This rod links a servo on a walking robot's shin to a lever on its heel, and so tilts the foot.

- Lower end: a ball-link socket with an M3 thread, which the rod enters 10 mm from the ball's centre.
- Upper end: a swivel on the servo's horn, 8 mm across, bored for 3 mm wire and with a screw that nips it.
- Ball to swivel: 156 mm, to be adjustable when the soles are levelled.
- The swivel's bore lies 9.9 mm to one side of the ball, and the wire must pass through it parallel to the horn.
- Load, push or pull, with the servo stalled: 200 N at mid-travel, up to 340 N at the end.
- Needed: one a year.

The wire's thickness and span are given, so its strength has to come from the material and from a stiffening tube. As a pin-ended strut in steel the bare wire would buckle at π² × 193,000 × 3.98 / 156² = 311 N, above the 200 N at mid-travel but 29 N short of the 340 N at the end.

So a brass tube, 4 mm outside with a 0.45 mm wall and 85 mm long, is glued on between thread and crank, from 23 to 108 mm from the ball's centre. The model shows wire, glue and tube as one solid. Along the tube the stiffness rises (193,000 × 3.98 + 110,000 × 8.03) / (193,000 × 3.98) = 2.15 times. That stretch counts for 82% of the strut's bending, so the rod then buckles at about 311 / (1 - 0.82 × (1 - 1 / 2.15)) = 550 N.

The ball and the swivel are out of line, so the wire has a single crank. It leaves the ball at a slant, shifts 10 mm over a rise of 110 mm, and then runs straight and parallel to the horn. The bend has a 10 mm radius and ends more than 40 mm below the swivel, which leaves room to slide the wire for adjustment. The tip stands about 14 mm past the swivel's centre.

At the crank the wire is 3 mm off the line of force: 200 × 3 / 2.65 = 226 MPa, and bowing under load multiplies that about 1.6 times. Soft wire would stay bent; spring-temper 301 should not. A push of 340 N gives 340 × 3 / 2.65 × 2.6 = 1,000 MPa at the crank, and spring-temper wire of this size yields above 1,200 MPa. The lower end has 12 mm of M3 thread.

CAD program (CadQuery, mm):

```python
"""Left ankle rod."""

import math

import cadquery as cq

ROD_D = 3
ROD_BEND_R = 10
ROD_START = 10
LEFT_ANKLE_ROD = (10, 110, 170)
ROD_SLEEVE_D, ROD_SLEEVE_FROM, ROD_SLEEVE_LENGTH = 4, 23, 85  # a brass tube with a 0.45 wall, from the ball; drawn solid with its glue


def rod_corners(crank, rise, top):
    """The wire's threaded end, its bend, and its tip. The ball stands at (crank, 0, 0)."""
    ball, bend, tip = cq.Vector(crank, 0, 0), cq.Vector(0, 0, rise), cq.Vector(0, 0, top)
    return [ball + (bend - ball).normalized() * ROD_START, bend, tip]


def push_rod(crank, rise, top):
    start, bend, tip = rod_corners(crank, rise, top)
    along = (bend - start).normalized()
    setback = ROD_BEND_R * math.tan(math.atan2(crank, rise) / 2)
    bend_start = bend - along * setback
    path = (
        cq.Workplane("XZ")
        .moveTo(start.x, start.z)
        .lineTo(bend_start.x, bend_start.z)
        .tangentArcPoint((0, rise + setback), relative=False)
        .lineTo(tip.x, tip.z)
    )
    end = cq.Plane(origin=start, xDir=(0, 1, 0), normal=along)
    rod = cq.Workplane(end).circle(ROD_D / 2).sweep(path)
    sleeve = (
        cq.Workplane(end)
        .workplane(offset=ROD_SLEEVE_FROM - ROD_START)
        .circle(ROD_SLEEVE_D / 2)
        .extrude(ROD_SLEEVE_LENGTH)
    )
    return rod.union(sleeve)


result = push_rod(*LEFT_ANKLE_ROD)
```
